Four of these stand on the base plate of a 1,000 kg lift, each guiding a 65 mm ram over a screw spindle. Heights count from the plate's top. The spindle's bearing, 52 mm across, sits in the plate and stands 4.6 mm proud; this part must hold it down against 7.5 kN if the drive stalls at the lower stop. Above it comes a 32 mm collar, up to 11.6 mm. The nut's 64 mm flange travels between 31 and 95 mm. The ram slides in a bronze bush, 70 mm outside and 40 mm long. With the lift down, the ram's flange is at 143 mm, and a 6 mm rubber ring must fit beneath it with 1 mm to spare. Sideways, each takes about 275 N. The spindle needs grease and the space needs a vent. 600 a year.

Everything inside is round and on one axis, so I turn the part from 6061 aluminium, bored from both ends, and anodise it. It is 90 mm across and 136 mm high, which leaves the 7 mm for rubber ring and play.

The foot's 52 mm recess fits over the bearing, which thereby centres the column. It is 4.7 mm deep, 0.1 mm more than the bearing stands out, so the column rests on the plate. A lip with a 46 mm bore holds the bearing down; inside the bearing's 0.8 mm chamfer, 7.5 kN presses it with about 23 MPa.

Above the lip, a 67 mm bore gives the nut's flange 1.5 mm all round, and a 70 mm seat at the top takes the bush. Four M6 threads from below, on a 78 mm circle, fit in the wall with 2.5 mm left inside and 3 mm outside.

An 8 mm port, 55 mm up, vents the bore and opens onto bare spindle when the lift is raised.

CAD program (OpenSCAD, mm):

```openscad
// Column. Centred by the bearing that it holds down; the guide bush sits in its top. Its port vents it, and lets the raised lift's spindle be greased from the middle of the lift, between the four columns

$fn = 180;
eps = 0.01;

PAD_T = 12;
PLATE_T = 20;
LEAD_IN = 0.5;
SKIRT_Z = 30;
DECK_Z = 290;
BELLY_T = 6;
BELLY_Z = SKIRT_Z + BELLY_T;
TUBE_H = 60;
FRAME_Z = BELLY_Z + TUBE_H;
BEARING_D = 52;
RING_RISE = 4;
PLATE_Z = DECK_Z - PLATE_T;
SKIM = 0.5;
OVERTRAVEL = 1;
BASE_Z = FRAME_Z + PLATE_T;
PINION_HUB_H = 8;
SHOULDER_T = PINION_HUB_H - RING_RISE;
THRUST_W = 20.6;
THRUST_Z = FRAME_Z + SHOULDER_T;
RAM_FLANGE_T = PAD_T - SKIM;
STOP_RING_T = 6;
RAM_TOP = PLATE_Z + SKIM - RAM_FLANGE_T;
COLUMN_D = 90;
COLUMN_ROOM = 67;
COLUMN_LIP = 46;
COLUMN_FLOOR = 12;
COLUMN_PCD = 78;
BUSH_D = 70;
BUSH_L = 40;
COLUMN_H = RAM_TOP - OVERTRAVEL - STOP_RING_T - BASE_Z;
PORT_D = 8;
PORT_H = 55;
PORT_ANGLE = 225;
COLUMN_TAP = 18;

COLUMN_SEAT = THRUST_Z + THRUST_W + 0.1 - BASE_Z;  // the column stands on the base, not on the bearing

r = COLUMN_D / 2;

module rod(d, z0, z1) {
    translate([0, 0, z0])
        cylinder(d = d, h = z1 - z0);
}

module circle_of(pcd, count, start = 0) {
    for (k = [0 : count - 1])
        rotate([0, 0, start + 360 * k / count])
            translate([pcd / 2, 0, 0])
                children();
}

// Half the section of the column, as [radius, z].
module section() {
    polygon([
        [BEARING_D / 2 + LEAD_IN, 0],
        [r - 1, 0],
        [r, 1],
        [r, COLUMN_H - 1],
        [r - 1, COLUMN_H],
        [BUSH_D / 2 + LEAD_IN, COLUMN_H],
        [BUSH_D / 2, COLUMN_H - LEAD_IN],
        [BUSH_D / 2, COLUMN_H - BUSH_L],
        [COLUMN_ROOM / 2, COLUMN_H - BUSH_L],
        [COLUMN_ROOM / 2, COLUMN_FLOOR],
        [COLUMN_LIP / 2, COLUMN_FLOOR],
        [COLUMN_LIP / 2, COLUMN_SEAT],
        [BEARING_D / 2, COLUMN_SEAT],
        [BEARING_D / 2, LEAD_IN]
    ]);
}

module column() {
    difference() {
        rotate_extrude()
            section();
        circle_of(COLUMN_PCD, 4)
            rod(6, -eps, COLUMN_TAP);
        rotate([0, 0, PORT_ANGLE])
            translate([r, 0, PORT_H])
                rotate([0, 90, 0])
                    cylinder(d = PORT_D, h = r, center = true);
    }
}

column();
```
